A pool robot's filter bag stands on the floor lid and reaches up on both sides of the motor box. Its upright wall exists: 50 micrometre felt, 1 mm thick, 210 x 270 mm inside with 12 mm corners. We need what closes it on top, filters as finely and leaves as much room for dirt as possible; 30,000 a year.

Heights count from the pool floor that the robot stands on, in mm. The motor box is 124 wide across the robot's middle and longer than the bag, and its lowest screws end at 53.5. Two wire hoops, 86.5 in front of and behind the middle, hold the bag's top up at 158. Dirty water comes in from below and leaves through the cloth, at up to 0.1 bar. Owners take the bag off and rinse it.

Closing the bag in the same felt makes the roof part of the filter, so I use one band, 1 mm thick, that is die-cut flat and sewn along the wall's upper edge. A moulded roof would filter nothing and couldn't be joined by the same seam.

The band runs over one lobe at a height of 158 mm, down beside the motor box, across under it, and up over the other lobe. It is 272 mm wide and about 415 mm long, so it adds some 0.11 m² of felt, of which at most about 0.08 m² filters well while the pump runs.

The saddle's top lies at 50 mm, 3.5 mm under the box's screws. Its sides stand 67 mm from the middle, 5 mm from the box. These gaps let the bag pass the box when the lid comes off. The upper one doesn't stay open while the pump runs: to rise no more than the 6.7 mm to the box's underside over the saddle's 134 mm at 0.1 bar, the felt would have to carry 3.4 N per mm of width at a stretch of 0.7%, and it gives far more than that. The saddle then lies against the box's underside, where 124 x 272 mm, or 0.03 m², filters little. The sides swell toward the box too and filter little wherever they touch it, so the other 0.08 m² isn't sure. The bends have a radius of about 8 mm, which felt takes without a crease.

CAD program (build123d, mm):

```python
"""Bag roof. A second band of the same felt, sewn along the wall's upper edge, over both lobes and down into the saddle."""

import math
from build123d import *

DRAFT = 1  # degrees, moulded walls
LID_FOOT = 16
LID_T = 2.5
LID_TOP = LID_FOOT + LID_T
HEM_X = 105
HEM_Y = 135
HEM_R = 12
BAG_T = 1
BAG_TOP = 158
BAG_SADDLE = 49
BAG_LOBE = 68
BAG_R = 8
SUBTRACT, INTERSECT = Mode.SUBTRACT, Mode.INTERSECT


def slope(degrees):
    return math.tan(math.radians(degrees))


def tapered(width, length, radius, z0, z1, at=(0, 0), draft=DRAFT):
    """A rounded rectangle at z0, drawn to z1 with draft."""
    with BuildPart() as body:
        for z, less in ((z0, 0), (z1, abs(z1 - z0) * slope(draft))):
            with BuildSketch(Plane((at[0], at[1], z))):
                RectangleRounded(width - 2 * less, length - 2 * less, radius - less)
        loft(ruled=True)
    return body.part


def hem_ring(more, z0, z1, draft=DRAFT):
    """The outline of the bag's mouth, grown by more."""
    return tapered(2 * (HEM_X + more), 2 * (HEM_Y + more), HEM_R + more, z0, z1, draft=draft)


def bag_profile(more=0):
    """The room in the filter bag, seen from the side: two lobes that stand either side of the motor unit."""
    out, lobe, top, saddle = HEM_X + 5, BAG_LOBE - more, BAG_TOP + more, BAG_SADDLE + more
    with BuildPart() as form:
        with BuildSketch(Plane.XZ) as profile:
            Polygon((-out, LID_TOP), (out, LID_TOP), (out, top), (lobe, top), (lobe, saddle),
                    (-lobe, saddle), (-lobe, top), (-out, top), align=None)
            fillet(profile.vertices().group_by(Axis.Y)[-1].sort_by(Axis.X)[1:3], BAG_R + more)
            fillet(profile.vertices().group_by(Axis.Y)[1], BAG_R - more)
        extrude(amount=HEM_Y + 5, both=True)
    return form.part


with BuildPart() as roof:
    add(bag_profile(BAG_T))
    add(bag_profile(), mode=SUBTRACT)
    add(hem_ring(BAG_T, LID_TOP, BAG_TOP + 2 * BAG_T, 0), mode=INTERSECT)

result = roof.part
```
